Datum: front face x = 0, cylinder axis y = z = 0, z up; rear face x = 108. Millimetres.

- Houses an air piston and two guide rods; bolts to a machine.
- Piston seal: bore 16 H8, x 13 to 95.
- Closures, both ends: 18 mouth, 16.7 seat, step 3.7 deep; 18 x 1 circlip 1.5 from the face. Chambers open at x 8.6 to 12.6 and 97.6 to 101.6, each round a 14.5 x 4 urethane bumper.
- Guide bushes 12 x 10 at y ±23, starting at x 0 and 39.5; 10 mm rods pass right through.
- Machine: M4 screws from above or M5 from below at x 5 and 49, y ±12. Below: 3 mm dowels at x 27, y ±12; M4 T-bolts at y ±19. Rear: M5 at y ±28, z ±11; dowels at y ±12, z 0.
- M5 air ports on top and one side; switches with a 6.2 foot beside the piston.
- Proof 15 bar, dry air; 1.4 kN outward on either circlip.
- Room 75 wide, 34 high.
- 12,000 a year.

Switch grooves and T-slots run the full length, so I extrude a solid 64 x 30 profile in 6063-T6 and saw it. The bores are cut afterwards. The cylinder is honed to 16.04, and hard anodising closes it to about 16.015, within H8.

The top ports lie 19 mm off the axis, over a guide bore. A 1.9 mm passage therefore slants at 35° through the foot of each port into its chamber, 3.5 mm clear of the bush seat. Its mouth is reamed for a pressed ball. The rear side port sits at x = 89.5 to clear the rear M5 thread, and a lengthwise drilling joins it to its top port.

One 12 mm seat per side keeps both bushes in line, and a step to 11.4 stops the deep one. The 1.83 mm wall between the cylinder and a bolt hole sees 1.5 x 8 / 1.83 = 6.6 MPa at proof pressure.

The model, in FreeCAD:

```python
"""Body."""

from math import cos, radians, sin, tan
import FreeCAD as App
import Part
from FreeCAD import Vector

BORE = 16
M4, M5 = 4, 5
PITCH = {M4: 0.7, M5: 0.8}
TAP_DRILL = {M4: 3.3, M5: 4.2}
DRILL_POINT = 118
EDGE_BREAK = 0.3
BODY_L, BODY_W, BODY_H = 108, 64, 30
SIDE, TOP = BODY_W / 2, BODY_H / 2
CORNER_R, LIP_R, ROOT_R = 1.5, 0.4, 0.8
CHANNEL_OUT, CHANNEL_IN, CHANNEL_DEPTH = 25.8, 17.4, 4.5
CHANNEL_KNEE, CHANNEL_KNEE_DEPTH, CHANNEL_FLOOR = 23.8, 2.3, 3.8
VEE_IN, VEE_ROOT, VEE_OUT, VEE_DEPTH = 24.7, 26.6, 27.8, 1
SWITCH_Y, SWITCH_MOUTH, SWITCH_DEPTH = 4.3, 5.4, 4.5
SWITCH_W, SWITCH_LIP = 6.5, 1.2  # room for the switch's 6.2 foot, and the lips that its set screw lifts it against
FLUTE_HIGH, FLUTE_LOW, FLUTE_DEPTH = 2.7, 7.8, 3  # groove along each side, below the axis
FLUTE_ROOT_HIGH, FLUTE_ROOT_LOW = 4.8, 6.8
SLOT_Y, SLOT_MOUTH, SLOT_LIP, SLOT_W, SLOT_H = 19, 4.4, 2.5, 7.4, 3.7  # T-slots for M4 bolts
GUIDE_Y = 23
GUIDE_WAY_D = 11.4  # behind the bushes
BUSH_D = 12
BUSH_L = 10
BUSH_X = (0, 39.5)  # one seat keeps both in line; the room between them stores grease
BUSH_SEAT_DEPTH = BUSH_X[1] + BUSH_L
MOUTH_D, SEAT_D = 18, 16.7
FRONT_SEAT, REAR_SEAT = 12.3, 9.3  # past the air passages, so the piston seal goes in clear of them and the bumpers can bulge
OVERSIZE = 0.04
MOUTH_CUT, SEAT_CUT, BORE_HONED = MOUTH_D + OVERSIZE, SEAT_D + OVERSIZE, BORE + OVERSIZE
SEAL_LEAD, SEAL_LEAD_ANGLE = 0.6, 30
SEAL_FLARE = SEAL_LEAD * tan(radians(SEAL_LEAD_ANGLE))
RING_EDGE = 1.5
RING_GROOVE_D = 19
RING_GROOVE_W = 1.1
RING_X = RING_EDGE + RING_GROOVE_W
CLOSURE_FLOAT = 0.1  # room for the ring to spring in
CLOSURE_X = RING_X + CLOSURE_FLOAT
RIM_T = 1
MOUTH_DEPTH = CLOSURE_X + RIM_T
MOUNT_X, MOUNT_PITCH, MOUNT_Y = 5, 44, 12
MOUNT_D, MOUNT_CBORE_D, MOUNT_CBORE_DEPTH = 4.3, 8, 4.5  # for ISO 4762 M4 screws
MOUNT_THREAD = 10  # M5 from the underside
MOUNTS = [(x, y) for x in (MOUNT_X, MOUNT_X + MOUNT_PITCH) for y in (-MOUNT_Y, MOUNT_Y)]
DOWEL_D, DOWEL_Y = 3, 12  # H7, for ISO 2338 pins
DOWEL_X, DOWEL_DEPTH, DOWEL_PILOT, DOWEL_DRILLED = MOUNT_X + MOUNT_PITCH / 2, 6, 2.8, 6.6
REAR_Y, REAR_Z, REAR_THREAD, REAR_DRILLED = 28, 11, 12, 13.4  # M5 in the rear face
REAR_HOLES = [(y, z) for y in (-REAR_Y, REAR_Y) for z in (-REAR_Z, REAR_Z)]
TOP_PORT_X, PORT_Y = (11, BODY_L - 8), -19  # M5 x 0.8 air ports
SIDE_PORT_X, PORT_Z = (TOP_PORT_X[0], BODY_L - 18.5), 10
PORT_FULL_THREAD, TAP_LEAD = 4.5, 1.5 * PITCH[M5]  # ISO 16030 port, cut by a bottoming tap
PORT_THREAD = PORT_FULL_THREAD + TAP_LEAD
PORT_DRILLED = PORT_THREAD + TAP_LEAD  # as much again for the chips
PASSAGE_D, PASSAGE_ANGLE, PASSAGE_L = 1.9, 35, 22.1
PASSAGE_Y, PASSAGE_Z = -25.4, 14.5  # its mouth, on the inner flank of the vee groove
PASSAGE_WAY = Vector(0, cos(radians(PASSAGE_ANGLE)), -sin(radians(PASSAGE_ANGLE)))
LINK_L = SIDE + PORT_Y + 0.5  # from each side port to just past the line of the top ports' axes
GALLERY_L = BODY_L - SIDE_PORT_X[1] + 1  # from the rear face to the rear link
BALL_D = 2
BALL_SEAT_D = 1.97
BALL_SEAT_DEPTH = 2.5


def point_length(d):
    """Height of a twist drill's point."""
    return d / 2 / tan(radians(DRILL_POINT / 2))


def turned(*outline):
    """A solid of revolution about z from its half section (radius, z)."""
    points = [Vector(r, 0, z) for r, z in outline]
    face = Part.Face(Part.makePolygon(points + points[:1]))
    return face.revolve(Vector(0, 0, 0), Vector(0, 0, 1), 360)


def drilling(d, depth, wide=None, wide_depth=0, mouth=0):
    """The room of a blind hole along +z: drilled d, tapped or reamed to wide, with a chamfered mouth."""
    r, big = d / 2, (wide or d) / 2
    start = [(big + mouth, 0), (big, mouth)] if mouth else [(big, 0)]
    step = [(big, wide_depth), (r, wide_depth)] if wide else []
    return turned((0, 0), *start, *step, (r, depth), (0, depth + point_length(d)))


def into(shape, origin, way):
    """The room of a hole that enters at origin and runs along way."""
    rotation = App.Rotation(Vector(0, 0, 1), Vector(0, 1, 0), Vector(*way), "ZXY")
    return shape.transformed(App.Placement(Vector(*origin), rotation).toMatrix())


def switch_groove(y):
    """Corners (y, z, radius) of a switch's T-groove in the top, toward -y. Its lips slope at 45 degrees underneath."""
    mouth, wide, lip = SWITCH_MOUTH / 2, SWITCH_W / 2, TOP - SWITCH_LIP
    side = [(mouth, TOP), (mouth, lip), (wide, lip - (wide - mouth)), (wide, TOP - SWITCH_DEPTH)]
    return [(y + dy, z, LIP_R) for dy, z in side] + [(y - dy, z, LIP_R) for dy, z in reversed(side)]


def body_outline():
    """Corners (y, z, radius) of the extrusion, anticlockwise from the far top edge."""
    floor, lip, roof = TOP - CHANNEL_DEPTH, SLOT_LIP - TOP, SLOT_LIP + SLOT_H - TOP
    channel = [(CHANNEL_OUT, TOP, LIP_R), (CHANNEL_KNEE, TOP - CHANNEL_KNEE_DEPTH, 2 * CORNER_R), (CHANNEL_KNEE, floor, ROOT_R),
               (CHANNEL_KNEE - CHANNEL_FLOOR, floor, ROOT_R), (CHANNEL_IN, TOP, ROOT_R)]
    vee = [(-VEE_IN, TOP, LIP_R), (-VEE_ROOT, TOP - VEE_DEPTH, LIP_R), (-VEE_OUT, TOP, ROOT_R)]
    top = [(SIDE, TOP, ROOT_R), *channel, *switch_groove(SWITCH_Y), *switch_groove(-SWITCH_Y), *vee, (-SIDE, TOP, ROOT_R)]
    flute = [(-SIDE, -FLUTE_HIGH, LIP_R), (FLUTE_DEPTH - SIDE, -FLUTE_ROOT_HIGH, ROOT_R),
             (FLUTE_DEPTH - SIDE, -FLUTE_ROOT_LOW, ROOT_R), (-SIDE, -FLUTE_LOW, LIP_R)]
    slot_side = [(SLOT_MOUTH / 2, -TOP), (SLOT_MOUTH / 2, lip), (SLOT_W / 2, lip), (SLOT_W / 2, roof)]
    slot = [(-SLOT_Y - dy, z, LIP_R) for dy, z in slot_side] + [(-SLOT_Y + dy, z, LIP_R) for dy, z in reversed(slot_side)]
    lower = [*flute, (-SIDE, -TOP, CORNER_R), *slot, *[(-y, -z, r) for y, z, r in switch_groove(SWITCH_Y)]]
    return top + lower + [(-y, z, r) for y, z, r in reversed(lower)]  # underside and far side


def body_section():
    """The extrusion's outline in y and z."""
    corners = body_outline()
    points = [Vector(0, y, z) for y, z, _ in corners]
    arcs = []
    for i, (_, _, radius) in enumerate(corners):
        corner = points[i]
        back = (points[i - 1] - corner).normalize()
        ahead = (points[(i + 1) % len(points)] - corner).normalize()
        half = back.getAngle(ahead) / 2
        setback = radius / tan(half)
        middle = (back + ahead).normalize() * (radius / sin(half) - radius)
        arcs.append((corner + back * setback, corner + middle, corner + ahead * setback))
    edges = []
    for i, arc in enumerate(arcs):
        edges.append(Part.LineSegment(arcs[i - 1][2], arc[0]).toShape())
        edges.append(Part.Arc(*arc).toShape())
    return Part.Face(Part.Wire(edges))


def cylinder_room():
    """The piston's bore along z, with a mouth, a ring groove and a seat at each end, and a lead-in at each step."""
    mouth, seat, bore, groove = MOUTH_CUT / 2, SEAT_CUT / 2, BORE_HONED / 2, RING_GROOVE_D / 2
    entry = [(0, 0), (mouth + SEAL_FLARE, 0), (mouth, SEAL_LEAD), (mouth, RING_EDGE), (groove, RING_EDGE), (groove, RING_X), (mouth, RING_X),
             (mouth, MOUTH_DEPTH), (seat + SEAL_FLARE, MOUTH_DEPTH), (seat, MOUTH_DEPTH + SEAL_LEAD)]
    front, rear = ([*entry, (seat, depth), (bore, depth + SEAL_LEAD)] for depth in (FRONT_SEAT, REAR_SEAT))
    return turned(*front, *[(r, BODY_L - z) for r, z in reversed(rear)])


def guide_room():
    """A guide bore along z: the seat of both bushes, then the way for the rod's tail."""
    seat, way = BUSH_D / 2, GUIDE_WAY_D / 2
    return turned((0, 0), (seat + SEAL_FLARE, 0), (seat, SEAL_LEAD), (seat, BUSH_SEAT_DEPTH), (way, BUSH_SEAT_DEPTH),
                  (way, BODY_L - SEAL_LEAD), (way + SEAL_FLARE, BODY_L), (0, BODY_L))


section, cylinder, guide = body_section(), cylinder_room(), guide_room()
port = drilling(TAP_DRILL[M5], PORT_DRILLED, M5, PORT_THREAD)
rear_thread = drilling(TAP_DRILL[M5], REAR_DRILLED, M5, REAR_THREAD)
dowel = drilling(DOWEL_PILOT, DOWEL_DRILLED, DOWEL_D, DOWEL_DEPTH, EDGE_BREAK)
passage = drilling(PASSAGE_D, PASSAGE_L + BALL_D, BALL_SEAT_D, BALL_SEAT_DEPTH + BALL_D)
gallery = drilling(PASSAGE_D, GALLERY_L, BALL_SEAT_D, BALL_SEAT_DEPTH)
link = drilling(PASSAGE_D, LINK_L)

body = section.extrude(Vector(BODY_L, 0, 0))
# Cylinder and guide bores
rooms = [into(cylinder, (0, 0, 0), (1, 0, 0))]
for y in (-GUIDE_Y, GUIDE_Y):
    rooms.append(into(guide, (0, y, 0), (1, 0, 0)))
# Mounting: through the top, from the underside, from the rear
for x, y in MOUNTS:
    rooms.append(Part.makeCylinder(MOUNT_D / 2, BODY_H, Vector(x, y, -TOP)))
    rooms.append(Part.makeCylinder(MOUNT_CBORE_D / 2, MOUNT_CBORE_DEPTH, Vector(x, y, TOP - MOUNT_CBORE_DEPTH)))
    rooms.append(Part.makeCylinder(M5 / 2, MOUNT_THREAD, Vector(x, y, -TOP)))
for y, z in REAR_HOLES:
    rooms.append(into(rear_thread, (BODY_L, y, z), (-1, 0, 0)))
for y in (-DOWEL_Y, DOWEL_Y):
    rooms.append(into(dowel, (DOWEL_X, y, -TOP), (0, 0, 1)))
    rooms.append(into(dowel, (BODY_L, y, 0), (-1, 0, 0)))
# Air: four ports, a slanting passage into each chamber, and the links from the side ports
for x in TOP_PORT_X:
    rooms.append(into(port, (x, PORT_Y, TOP), (0, 0, -1)))
for x in SIDE_PORT_X:
    rooms.append(into(port, (x, -SIDE, PORT_Z), (0, 1, 0)))
    rooms.append(into(link, (x, -SIDE, PORT_Z), (0, 1, 0)))
for x in TOP_PORT_X:
    rooms.append(into(passage, Vector(x, PASSAGE_Y, PASSAGE_Z) - PASSAGE_WAY * BALL_D, PASSAGE_WAY))
rooms.append(into(gallery, (BODY_L, PORT_Y, PORT_Z), (-1, 0, 0)))

for room in rooms:
    body = body.cut(room)

result = body.removeSplitter()
Part.show(result)
```
